A 53 g pump running at 5,000 rpm must not pass its shaking to the plastic frame round it. This part supports it at the motor end. Measure along the pump's axis from the motor's front face, backward.

The motor is 24.4 mm across and 22.8 mm long. In front of the face sits the pump's head, 27 mm across. The frame's seat is a 27.2 mm bore from 3.5 to 15.5 mm; its lower half touches only on the first and last 2 mm. The seat's front face must also stop the pump from moving backward. A floor lies 15 mm below the axis, a board 15 mm to one side and a plate 14.7 mm above; none may be touched.

The part should stay on the motor by itself while the pump is laid in. Make 1,500 a year.

Between a 24.4 mm motor and a 27.2 mm bore there is 1.4 mm for something soft. I use silicone, compression moulded as a single round piece.

The bore is 23.8 mm, so the sleeve grips the motor by its own stretch. Two bands, each 2 mm wide and 27.4 mm across, lie where the seat's ribs are. Their 1.8 mm wall is pressed into 1.4 mm, a squeeze of about a fifth: enough to hold the pump, with rubber left to move. Between the bands the wall drops to 1 mm, so it doesn't touch the seat and adds no stiffness there.

In front, a collar 3.5 mm long and 28 mm across fills the space between the pump's head and the seat's face. It takes the backward push. Stretched over the motor its radius grows by about 0.25 mm, from 14 to 14.25 mm. It then clears the floor and the board by over 0.7 mm and the plate by about 0.4 mm, and still overlaps the seat's face by over 0.6 mm all round. A 29 mm collar would grow to a radius of 14.75 mm and press into the plate by 0.05 mm, and shaking could pass there. That the collar stays clear with the pump running is to be tested. The mould parts behind the collar, and the rear band is soft enough to strip out.

The part in build123d (millimetres):

```python
"""Pump sleeve."""

import functools
from build123d import *

PUMP_X = 7
MOTOR_D = 24.4
STRETCH = 0.6
SQUEEZE = 0.1
RIB_T = 2
SADDLE_R, SADDLE_X0, SADDLE_X1, SLEEVE_COLLAR_D = 13.6, 10.5, 22.5, 28  # the collar grows by 0.5 across when stretched over the motor


def half_section(*points):
    """The (radius, height) outline of a round piece, to be revolved about z."""
    with BuildSketch(Plane.XZ) as outline:
        with BuildLine():
            Polyline(*points, close=True)
        make_face()
    return outline.sketch


@functools.cache
def make_pump_sleeve():
    """Its collar lies between the pump's head and the seat, and two bands carry the motor; z = 0 is the motor's front face, and backward is -z"""
    bore, collar, band = (MOTOR_D - STRETCH) / 2, SLEEVE_COLLAR_D / 2, SADDLE_R + SQUEEZE
    front, back, waist = PUMP_X - SADDLE_X0, PUMP_X - SADDLE_X1, bore + 1
    with BuildPart() as sleeve:
        revolve(half_section((bore, 0), (collar, 0), (collar, front), (band, front), (band, front - RIB_T), (waist, front - RIB_T - 1),
                             (waist, back + RIB_T + 1), (band, back + RIB_T), (band, back), (bore, back)))
    return sleeve.part


result = make_pump_sleeve()
```
